A balcony railing must lift off for transport, yet stand firm when people lean on it. Each of its two uprights is a 33.7 × 3.2 mm tube that drops over this part. Taking the top of the balcony's edge beam as zero, the beam is a box 80 mm deep and 40 mm wide with 3 mm walls, the tube's foot stands at 301 mm on a separate ring, and an M8 screw comes through the tube's side at 354 mm. A fork on the neighbouring post steadies the upright at 674 mm, and the top rail is at 1,084 mm. Allow 500 N sideways at the rail. Outdoor use, 160 a year.

Without the fork, 500 N at 1,084 mm would make 0.54 kN·m at the beam, or 350 MPa in a 25 mm bar: the limit of S355. The fork takes most of it. Free, the upright would move 21.6 mm at the fork. Upright and bar give 0.023 mm per newton there, and the fork's post, a 40 × 30 × 2.5 mm box, 0.007 mm. Less 0.65 mm of play, the fork pushes back with about 700 N. That leaves 0.07 kN·m at the beam, and 500 × 0.783 − 700 × 0.373 = 130 N·m at the tube's foot: 85 MPa. The screw sits on the inner side, so when people lean outward the tube's foot draws away from the bar, and only the screw and the bar's top hold the tube. The bar is then stressed most at the screw's hole: 500 × 0.730 − 700 × 0.320 = 141 N·m, on a section modulus that the hole cuts from 1,534 to about 1,000 mm³, or 140 MPa. A solid 25 mm bar is enough.

It passes through both walls of the beam and is welded at each, so the moment becomes a pair of forces 80 mm apart and does not bend one thin wall. The bar reaches 401 mm above the beam, 100 mm into the tube.

The tube's bore is 27.3 mm, which leaves 2.3 mm for easy fitting. The M8 thread, 18 mm deep, lets the screw pull the tube hard against one side of the bar and take out the rattle. A 4 mm chamfer on top helps two people find both spigots at once.

Bright bar needs no turning on its length; only the ends are faced and chamfered.

The part in OpenSCAD (millimetres):

```openscad
// Railing spigot. Bright bar h11, welded through both walls of the balcony's beam. z = 0 lies 54 above the beam's top.

$fn = 96;
eps = 0.01;

LEAD = 0.8;  // lead-in chamfer
BALCONY_TOP = -54;
BALCONY_BEAM = [80, 40, 3];
RAILING_SPIGOT_D = 25;
SPIGOT_TOP = 347;
RAILING_SCREW = 300;

foot = BALCONY_TOP - BALCONY_BEAM[0];

// Round bar from z = bottom to z = top, with a lead-in chamfer at each end.
module rod(d, bottom, top, bottom_lead = LEAD, top_lead = LEAD) {
    r = d / 2;
    rotate_extrude()
        polygon([
            [0, bottom],
            [r - bottom_lead, bottom],
            [r, bottom + bottom_lead],
            [r, top - top_lead],
            [r - top_lead, top],
            [0, top]
        ]);
}

difference() {
    rod(RAILING_SPIGOT_D, foot, SPIGOT_TOP, top_lead = 4);
    translate([RAILING_SPIGOT_D / 2 + eps, 0, RAILING_SCREW])
        rotate([0, -90, 0])
            cylinder(d = 8, h = 18 + eps);
}
```
